Two of these plates, one each side, hold the bending joint of a prosthetic wrist in steps of 20° or less over at least 30° each way. From the bending axis: the hand's yoke carries a Ø2 mm hardened pin 11.5 mm above it, which the wearer lifts by 2.6 mm to change the angle; the pivot's flanged bush, Ø5.5 mm, is pressed in on the axis; and the foot stands 8 mm below it in a recess 26.4 mm wide, held by two M2.5 screws at ±10.3 mm that enter 4.7 mm from below. The yoke leaves a gap of 4.4 mm for the plate and 14.5 mm above the axis, one plate takes 18 N m, and the joint must not swing past its end steps even when lifted. Sweat and water get in, and 600 are made a year.

At 11.5 mm from the axis, 18 N m puts 1,570 N on one pin. That calls for a hard plate: stainless 420, milled, hardened to 48 HRC, with the bush's bore ground afterwards.

Five notches 18° apart give ±36°. They are 2.1 mm wide for the 2 mm pin. The pin's middle lies where the notch's straight wall meets its round floor, so a tooth is loaded at its root and sheared rather than bent: 1,570 / (1.5 × 4) = 260 MPa.

The teeth end at 12.9 mm radius. A lifted pin's underside is at 13.1 mm and passes over them. Beyond the end notches the plate rises to 14.3 mm. These horns stand higher than the lifted pin's middle, at 14.1 mm, so they stop it at both ends, and they still pass under the yoke.

The plate is 4 mm thick, and its foot is 24.6 mm wide to take the two tapped holes, 6.5 mm deep.

CAD program (FreeCAD, mm):

```python
"""Lock sector."""

import math
import FreeCAD as App
import Part
from FreeCAD import Vector

RECESS_Z = 12
FLEX_Z, FLEX_STEP, FLEX_STEPS = 20, 18, 2
FLEX_RANGE = FLEX_STEP * FLEX_STEPS
LOCK_R = 11.5
NOTCH_W = 2.1
TOOTH_R = 12.9
HORN_R = 14.3
LOCK_X = 12.3
LOCK_T = 4
LOCK_SCREW_X = 10.3
LOCK_SCREW_DEPTH = 6.5
PIVOT_BUSH_D = 5.5


def turned(point, degrees):
    """An (x, z) point after a turn about y."""
    c, s = math.cos(math.radians(degrees)), math.sin(math.radians(degrees))
    return point[0] * c + point[1] * s, point[1] * c - point[0] * s


def plate(*runs):
    """A plate of the lock's thickness; each run of (x, z) points is a line (2) or an arc (3)."""
    edges = []
    for run in runs:
        points = [Vector(x, -LOCK_T / 2, z) for x, z in run]
        curve = Part.Arc(*points) if len(points) == 3 else Part.LineSegment(*points)
        edges.append(curve.toShape())
    return Part.Face(Part.Wire(edges)).extrude(Vector(0, LOCK_T, 0))


foot = RECESS_Z - FLEX_Z
horn_z = math.sqrt(HORN_R**2 - LOCK_X**2)
horn_mid = (FLEX_RANGE + math.degrees(math.atan2(LOCK_X, horn_z))) / 2
horn_right, horn_left = turned((0, HORN_R), FLEX_RANGE), turned((0, HORN_R), -FLEX_RANGE)
tooth_right, tooth_left = turned((0, TOOTH_R), FLEX_RANGE), turned((0, TOOTH_R), -FLEX_RANGE)

sector = plate(
    ((-LOCK_X, foot), (LOCK_X, foot)),
    ((LOCK_X, foot), (LOCK_X, horn_z)),
    ((LOCK_X, horn_z), turned((0, HORN_R), horn_mid), horn_right),
    (horn_right, tooth_right),
    (tooth_right, (0, TOOTH_R), tooth_left),
    (tooth_left, horn_left),
    (horn_left, turned((0, HORN_R), -horn_mid), (-LOCK_X, horn_z)),
    ((-LOCK_X, horn_z), (-LOCK_X, foot)),
)

r = NOTCH_W / 2
notch = plate(
    ((-r, LOCK_R + 6), (-r, LOCK_R)),
    ((-r, LOCK_R), (0, LOCK_R - r), (r, LOCK_R)),
    ((r, LOCK_R), (r, LOCK_R + 6)),
    ((r, LOCK_R + 6), (-r, LOCK_R + 6)),
)
for step in range(-FLEX_STEPS, FLEX_STEPS + 1):
    sector = sector.cut(notch.rotated(Vector(0, 0, 0), Vector(0, 1, 0), step * FLEX_STEP))

sector = sector.cut(Part.makeCylinder(PIVOT_BUSH_D / 2, LOCK_T, Vector(0, -LOCK_T / 2, 0), Vector(0, 1, 0)))
for x in (-LOCK_SCREW_X, LOCK_SCREW_X):  # M2.5
    sector = sector.cut(Part.makeCylinder(1.25, LOCK_SCREW_DEPTH, Vector(x, 0, foot)))

result = sector.removeSplitter()
Part.show(result)
```
